The rear end of a cylinder's rod needs a sliding guide in the body's honed 33 mm aluminium bore, at up to 600 mm/s, from 5 to 40 °C and in changing damp. It sits on a carrier 29.88 mm in diameter, between two shoulders 14 mm apart and 32 mm wide, and must bridge flats on the carrier that serve as air passages. At full stroke its middle is 36 mm behind that of the rod's front bush, which is 15 mm long with 0.04 mm of play and must not be loaded on its edges; one ring goes in each of 1,000 cylinders a year.

Acetal slides well on a honed bore, but it grows. From 20 to 40 °C it gains about 0.2%, and damp can add as much again. On 32.9 mm that is about 0.13 mm, more than the 0.1 mm of play I want, so a closed ring could seize. A 2 mm slit cures this: the growth, about 0.4 mm round the circumference, closes the gap instead.

The ring is turned to 32.9 mm outside and 29.9 mm inside, a 1.5 mm wall, then slit on the mill. It is 13.9 mm long, 0.1 mm free between its shoulders.

The play decides which guide takes the tilt. At full stroke the rod leans on the bush's front edge, 36 + 7.5 = 43.5 mm ahead of the ring's middle. With the ring's own fit on the carrier, it touches at (0.05 + 0.01 + 0.02) / 43.5 = 1.8 mrad. The bush would stand on its edges at 0.04 / 15 = 2.7 mrad, so the ring bears first.

CAD program (build123d, mm):

```python
"""Wear ring."""

from build123d import *

EDGE = 0.3
CASE_BORE = 33
WEAR_D, WEAR_BORE, WEAR_L = CASE_BORE - 0.1, 29.9, 13.9  # it bears at 1.8 mrad of tilt, before the rod's bush is on its edges
WEAR_GAP = 2  # the ring is slit, so that warmth and damp close its gap and not its play


def contour(corners, inside=False):
    """The corners with their chamfers cut, as (diameter, z) points."""
    way = 1 if inside else -1
    path = [Vector(d / 2, z) for d, z, *_ in corners]
    path = [path[0] + Vector(way, 0), *path, path[-1] + Vector(way, 0)]
    points = []
    for before, here, after, corner in zip(path, path[1:], path[2:], corners):
        points += [here + (near - here).normalized() * corner[2] for near in (before, after)] if len(corner) > 2 else [here]
    return [(round(2 * p.X, 4), round(p.Y, 4)) for p in points]


def sleeve(outer, bore, length, outer_edge=EDGE, bore_edge=EDGE):
    return contour([(outer, 0, outer_edge), (outer, length, outer_edge)]), contour([(bore, 0, bore_edge), (bore, length, bore_edge)], True)


WEAR_RING = sleeve(WEAR_D, WEAR_BORE, WEAR_L)


def half_section(outside, inside):
    with BuildSketch(Plane.XZ) as section:
        Polygon(*[(d / 2, z) for d, z in outside + inside[::-1]], align=None)
    return section.sketch


with BuildPart() as ring:
    revolve(half_section(*WEAR_RING), Axis.Z)
    Box(WEAR_GAP, WEAR_D, WEAR_L, align=(Align.CENTER, Align.MIN, Align.MIN), mode=Mode.SUBTRACT)

result = ring.part
```
